This part carries a welding robot's turning waist on a pedestal. Datum: centre of the underside; x forward, y left, z up; mm.
- Pedestal: eight M20 at (±270, ±200) and (±200, ±270); Ø16 dowels at (±245, 245).
- Waist reducer: Ø310 output at z 140; twelve M16 on Ø260, from below.
- Cable tube: Ø100, pressed in at z 108–140.
- Connector box: face x −320; M8 at y ±70, z 55 and 105; earth M8 at y −40, z 112; Ø51 harness at z 70.
- Stop slider at y −210: channel 320 × 48, floor z 94. Its keeper lies on z 138; M12 at x ±25, ±75, y −249.
- Guard: inside Ø586, from z 52; M6 at z 64, every 60° from 30°.
- Line fence: inside Ø460, from z 70; M6 at z 114, at −15°, 35°, 85°, 135°.
- Reducer grease outlet: radius 95, −144°.
- Loads: 11 kN m tilting, 7.8 kN m torque, 80 kN on a channel end.
- 1,000 yearly.

A wide foot, a raised reducer seat, a cable tunnel and a stop channel have to be one stiff piece. At 1,000 a year that is a sand casting in ductile iron, with a core for the inside.

A drum with walls of 20 to 35 mm, thinner only at the stop channel, rises from a 620 mm square foot, 30 mm thick at its screws. Five ribs stiffen it underneath; the tunnel to the connector box takes the sixth place. The reducer sits in an 8 mm deep recess that centres it. Its screws come from below and grip 34 mm of iron. At about 120 kN each they hold 12 × 120 × 0.12 × 0.13 = 22 kN m by friction, against 7.8.

The stop channel lies in a boss on the drum's right and is milled to size, as the slider runs in it. That leaves about 12 mm of iron between the inner edge of its floor and the drum's inside, and about 8 mm outside its two outer corners. Cast sides have draft, and machined faces carry stock. Grease leaves through a drilled way to a plugged port in the drum's side. Four 9 mm holes drain the ledge round the drum.

The part in CadQuery (millimetres):

```python
"""Base."""

import math
import cadquery as cq

X, Y, Z = cq.Vector(1, 0, 0), cq.Vector(0, 1, 0), cq.Vector(0, 0, 1)


def facing(way, x=0, y=0, z=0):
    """The plane through a point that looks along way. Its first axis is the link's x, or y if it looks along x."""
    return cq.Plane((x, y, z), Y if way.x else X, way)


def ring(count, circle):
    """Points on a bolt circle, half a pitch off the first axis."""
    return [polar(circle / 2, (180 + 360 * k) / count) for k in range(count)]


def polar(radius, angle):
    return radius * math.cos(math.radians(angle)), radius * math.sin(math.radians(angle))


def radial(radius, turn, z):
    """The plane that looks outward from a point on a cylinder about z."""
    return cq.Plane((*polar(radius, turn), z), (0, 0, 1), (*polar(1, turn), 0))


def shifted(at, u, v):
    """The same plane with its origin moved to (u, v)."""
    return cq.Plane(at.toWorldCoords((u, v)), at.xDir, at.zDir)


def grid(us, vs):
    return [(u, v) for u in us for v in vs]


PITCH = {6: 1, 8: 1.25, 12: 1.75}
CLEAR, SINK = {16: 17.5, 20: 22}, {16: 26}  # ISO 4762 heads, ISO 273 holes
DRAFT = 1.5
STOCK = 4  # on cast faces that are machined
SLIDE = 0.02
PLAY = 0.06
PORT, PORT_CORE, PORT_DEPTH = 10, 9, 8  # M10 x 1 grease and water ports
WAIST_GEAR_OUTPUT, WAIST_GEAR_OUTPUT_BOLTS = 310, (12, 260, 16)
BASE_BOLTS = grid((-270, 270), (-200, 200)) + grid((-200, 200), (-270, 270))
BASE_DOWELS, BASE_DOWEL = [(245, 245), (-245, 245)], 16
FOOT_SIDE, FOOT_HEIGHT, WAIST_SEAT = 620, 30, 140
GUARD_BORE = 586
GUARD_FROM = 52
GUARD_SCREW_UP = 64
GUARD_SCREWS = range(-150, 151, 60)
GUARD_NOTCH = (24, 215)
FENCE_BORE = 460
FENCE_FROM = 70
FENCE_SCREWS, FENCE_SCREW_UP, FENCE_LUG, FENCE_LUG_TOP = range(-15, 136, 50), 114, (60, 26, 5, 204), 124
DRAINS, DRAIN = [polar(245, turn) for turn in (-150, -30, 30, 150)], 9
BASE_DRUM = [(0, 0), (298, 0), (296, 76, 2), (280, 76, 3), (275, 61, 6), (206, 66, 20), (174, 152, 6), (0, 152)]
BASE_ROOM = [(0, -5), (266, -5), (263, 38, 12), (196, 44, 20), (168, 104, 12), (46, 104, 4), (44, 153), (0, 153)]
TUNNEL_BACK, TUNNEL_WIDTH, TUNNEL_HEIGHT = -320, 176, 125
BOX_FACE, BOX_SCREWS = facing(-X, TUNNEL_BACK, 0, 80), grid((-70, 70), (-25, 25))
EARTH = (-40, -32)
TUBE = 100
WAIST_DRAIN_TURN, DRAIN_WAY = -144, 8.5
WAIST_DRAIN, WAIST_OUTLET = polar(95, WAIST_DRAIN_TURN), radial(184, WAIST_DRAIN_TURN, 120)
DOG, DOG_TRAVEL, DOG_FLOOR = (80, 47.4, 43.5), 51, facing(Z, 0, -210, 94)  # length, width, height; each way from the middle
CRUSH_TUBE, CRUSH_SEAT, DOG_PAD = (27, 35, 63), 6, (40, 12)  # bore, outside, length; diameter, thickness
DOG_POCKET = 2 * (DOG_TRAVEL + CRUSH_TUBE[2] - CRUSH_SEAT + DOG_PAD[1]) + DOG[0], 48, 11
KEEPER, KEEPER_FACE, KEEPER_SCREWS = (184, 50, 16), facing(Z, 0, -249, DOG_FLOOR.origin.z + 44), grid((-75, -25, 25, 75), (0,))
DOG_BOSS = [(0, 50), (290, 50), (287, KEEPER_FACE.origin.z + 2, 4), (0, KEEPER_FACE.origin.z + 2)]
DOG_BOSS_PLAN, DOG_BOSS_ROOM = [(100, -100), (300, -300)], [(92, -120, 8), (160, -195, 12), (70, -248, 60)]  # their right halves
GROMMET = 64
BOX_GROMMET = (0, 10)


def outline(points, sketch):
    """A closed wire inside corners (u, v). A third number rounds the corner."""
    corners = []
    for before, here, after in zip(points[-1:] + points[:-1], points, points[1:] + points[:1]):
        corner, size = cq.Vector(here[:2]), here[2] if len(here) > 2 else 0
        back, on = ((cq.Vector(p[:2]) - corner).normalized() for p in (before, after))
        half = back.getAngle(on) / 2
        leg = size / math.tan(half)
        crown = corner + (back + on).normalized() * (size / math.sin(half) - size) if size else None
        corners.append((corner + back * leg, crown, corner + on * leg))
    sketch = sketch.moveTo(corners[-1][2].x, corners[-1][2].y)
    for start, crown, end in corners:
        sketch = sketch.lineTo(start.x, start.y)
        if crown is not None:
            sketch = sketch.threePointArc((crown.x, crown.y), (end.x, end.y))
    return sketch.close()


def oblong(width, height, radius=0, u=0, v=0):
    """The corners of a rounded rectangle about (u, v)."""
    return [(u + a * width / 2, v + b * height / 2, radius) for a, b in ((-1, -1), (1, -1), (1, 1), (-1, 1))]


def mirrored(half):
    """An outline from its right half."""
    return half + [(-u, *rest) for u, *rest in half[::-1]]


def inset(points, by):
    """The same corners, moved inward."""
    corners = [cq.Vector(p[:2]) for p in points]
    sense = math.copysign(1, sum(a.cross(b).z for a, b in zip(corners, corners[1:] + corners[:1])))
    moved = []
    for before, here, after, point in zip(corners[-1:] + corners[:-1], corners, corners[1:] + corners[:1], points):
        first, second = (here - before).normalized(), (after - here).normalized()
        mitre = Z.cross(first + second) * (sense * by / (1 + first.dot(second)))
        radius = point[2] - by * math.copysign(1, sense * first.cross(second).z) if len(point) > 2 and point[2] else 0
        moved.append((here.x + mitre.x, here.y + mitre.y, radius))
    return moved


def spin(profile, at=facing(Z), arc=360):
    """Revolves corners (radius, height) about the plane's normal."""
    half_plane = cq.Plane(at.origin, at.xDir, -at.yDir)
    return outline(profile, cq.Workplane(half_plane)).revolve(arc, (0, 0, 0), (0, 1, 0))


def slab(points, start, end, at=facing(Z), draft=0):
    """Extrudes an outline along the plane's normal; with draft it narrows from start to end."""
    wide = outline(points, cq.Workplane(at).workplane(offset=start))
    if not draft:
        return wide.extrude(end - start)
    corners = inset(points, abs(end - start) * math.tan(math.radians(draft)))
    narrow = outline(corners, cq.Workplane(at).workplane(offset=end))
    return cq.Workplane(obj=cq.Solid.makeLoft([wide.val(), narrow.val()], True))


def turned(body, turn):
    return body.rotate((0, 0, 0), (0, 0, 1), turn)


def drill(at, points, diameter, depth, above=0):
    """Cylinders along the plane's normal."""
    return cq.Workplane(at).workplane(offset=above).pushPoints(points).circle(diameter / 2).extrude(-depth - above)


def tap(at, points, size, depth):
    """Blind tapped holes, drilled two pitches deeper than the thread."""
    return drill(at, points, size, depth).union(drill(at, points, size - PITCH[size], depth + 2 * PITCH[size]))


def counterbore(at, points, size, grip, above):
    """Screw holes whose heads bear on the plane."""
    return drill(at, points, CLEAR[size], grip).union(drill(at, points, SINK[size], 0, above))


def port(at, point, depth, above=0):
    """An M10 x 1 port."""
    return drill(at, [point], PORT, PORT_DEPTH, above).union(drill(at, [point], PORT_CORE, depth))


def seat(at, size, mouth, floor, lead=0):
    """The cut for a casting's face or bore. Mouth and floor are heights over the seat's plane."""
    if isinstance(size, tuple):  # width, height, radius
        return slab(oblong(*size), floor, mouth, at)
    r = size / 2
    rim = [(r, mouth - lead), (r + lead, mouth)] if lead else [(r, mouth)]
    return spin([(0, floor), (r, floor), *rim, (0, mouth)], at)


BASE_SEATS = [
    seat(facing(-Z), (670, 650, 0), STOCK + 2, 0),  # underside
    seat(facing(Z, z=WAIST_SEAT), 400, 16, 8),  # top face
    seat(facing(Z, z=WAIST_SEAT), WAIST_GEAR_OUTPUT + PLAY, 8, 0, 1),  # reducer pilot
    seat(facing(Z, z=WAIST_SEAT), TUBE, 0, -42, 1),  # cable tube seat
    *[seat(facing(Z, x, y, FOOT_HEIGHT), 40, 5, 0) for x, y in BASE_BOLTS],  # bolt seats
    seat(BOX_FACE, (200, 200, 0), STOCK + 4, 0),  # box face
    seat(shifted(BOX_FACE, *BOX_GROMMET), GROMMET + 16, 0, -8),  # grommet relief
    seat(shifted(KEEPER_FACE, 0, -6), (KEEPER[0] + 26, KEEPER[1] + 30, 11), 4, 0),  # keeper seat
    seat(DOG_FLOOR, DOG_POCKET, 48, 0),  # dog pocket
]
GUARD_ARC = 181 - GUARD_NOTCH[0]


def guard_face(turn):
    return radial(GUARD_BORE / 2, turn, GUARD_SCREW_UP)


def fence_face(turn):
    return radial(FENCE_BORE / 2, turn, FENCE_SCREW_UP)


def base_body():
    body = (
        spin(DOG_BOSS)
        .intersect(slab(mirrored(DOG_BOSS_PLAN), 40, 150, draft=DRAFT))
        .union(slab(oblong(FOOT_SIDE, FOOT_SIDE, 70), -STOCK, FOOT_HEIGHT + 2, draft=2))
        .union(spin(BASE_DRUM))
        .union(slab(oblong(200, TUNNEL_WIDTH + 6, 8, TUNNEL_BACK + 95), -STOCK, TUNNEL_HEIGHT, draft=DRAFT))
    )
    for turn in FENCE_SCREWS:
        body = body.union(turned(slab(oblong(*FENCE_LUG), 50, FENCE_LUG_TOP, draft=DRAFT), turn))
    return body


def base_rooms():
    rooms = spin(BASE_ROOM).union(slab(mirrored(DOG_BOSS_ROOM), 20, DOG_FLOOR.origin.z - 20, draft=2))
    for turn in range(-120, 121, 60):  # ribs under the drum
        rooms = rooms.cut(turned(slab(oblong(130, 20, 4, 215), 110, 6, draft=2), turn))
    return rooms.union(slab(oblong(240, 108, 10, TUNNEL_BACK + 90), -STOCK - 1, 100, draft=2))


def dog_pocket():
    """As cast."""
    return slab(inset(oblong(*DOG_POCKET), STOCK), 50, STOCK, DOG_FLOOR, draft=2)


base = base_body().cut(base_rooms()).cut(dog_pocket())
for cutter in BASE_SEATS:
    base = base.cut(cutter)
base = base.cut(turned(spin(oblong(10, 40, 0, GUARD_BORE / 2 + 5, GUARD_FROM + 20), arc=2 * GUARD_ARC), -GUARD_ARC))
base = base.cut(drill(facing(Z, z=GUARD_FROM), [polar(GUARD_BORE / 2 + 9.99, turn) for turn in (-GUARD_ARC, GUARD_ARC)], 20, 0, 40))
for turn in GUARD_SCREWS:
    base = base.cut(tap(guard_face(turn), [(0, 0)], 6, 12))
count, circle, size = WAIST_GEAR_OUTPUT_BOLTS
base = (
    base.cut(drill(facing(Z), DRAINS, DRAIN, 0, 70))
    .cut(counterbore(facing(-Z, z=WAIST_SEAT - 34), ring(count, circle), size, 40, 10))
    .cut(drill(facing(Z, z=FOOT_HEIGHT), BASE_BOLTS, CLEAR[20], FOOT_HEIGHT))
    .cut(tap(BOX_FACE, [*BOX_SCREWS, EARTH], 8, 19))
    .cut(drill(facing(Z, z=FOOT_HEIGHT), BASE_DOWELS, BASE_DOWEL + SLIDE, FOOT_HEIGHT, 2))
    .cut(tap(KEEPER_FACE, KEEPER_SCREWS, 12, 28))
)
for turn in FENCE_SCREWS:
    base = base.cut(turned(spin(oblong(10, 60, 0, FENCE_BORE / 2 + 5, FENCE_FROM + 30), arc=10), turn - 5))
    base = base.cut(tap(fence_face(turn), [(0, 0)], 6, 12))
base = base.cut(drill(facing(Z, z=WAIST_SEAT), [WAIST_DRAIN], DRAIN_WAY, WAIST_SEAT - WAIST_OUTLET.origin.z))
base = base.cut(port(WAIST_OUTLET, (0, 0), 96, 4))

result = base
```
